Please draw a handle for the hitch pins of a rotary tiller. The driver grips it with a gloved hand to push a 22 mm pin through the tractor's lower link, and to drag it out again when it is stuck with mud; allow for a 400 N pull. The pin's head ends in a flat face 30 mm across, square to the pin, and the handle stands on that face for good. Nothing is in the way beyond the head. Rain, soil and knocks are normal. We need two per machine, so 800 a year.

A gloved hand wants a closed loop that it can't slip off. I bend an oval from 8 mm S355 rod: two 50 mm straights joined by half circles of 19 mm radius. Inside it is 80 mm long and 30 mm high, room for three gloved fingers to hook in and pull. The little finger stays outside, as all four would want about 100 mm.

The two ends meet at the middle of one straight, 9 mm apart. There they lie on the pin's head, about 10 mm of rod on each side, and are welded to it. The gap lets the weld reach the ends of the rod as well.

At 400 N each side of the loop carries 200 N. Even on the full 44 mm from the middle to the side, that bends the rod with 8.8 N m, or 175 MPa, half of what the steel stands. The handle is zinc-plated together with its pin.

CAD program (CadQuery, mm):

```python
"""Pin handle. An oval of rod; both its ends are welded to the pin's head."""

import cadquery as cq

HANDLE_WIRE = 8
HANDLE_R = 19
HANDLE_STRAIGHT = 50
HANDLE_GAP = 9

a, b = HANDLE_STRAIGHT / 2, 2 * HANDLE_R
path = (
    cq.Workplane("XY")
    .moveTo(HANDLE_GAP / 2, 0)
    .lineTo(a, 0)
    .threePointArc((a + HANDLE_R, HANDLE_R), (a, b))
    .lineTo(-a, b)
    .threePointArc((-a - HANDLE_R, HANDLE_R), (-a, 0))
    .lineTo(-HANDLE_GAP / 2, 0)
    .wire()
)

result = (
    cq.Workplane("YZ", origin=(HANDLE_GAP / 2, 0, 0))
    .circle(HANDLE_WIRE / 2)
    .sweep(path)
)
```
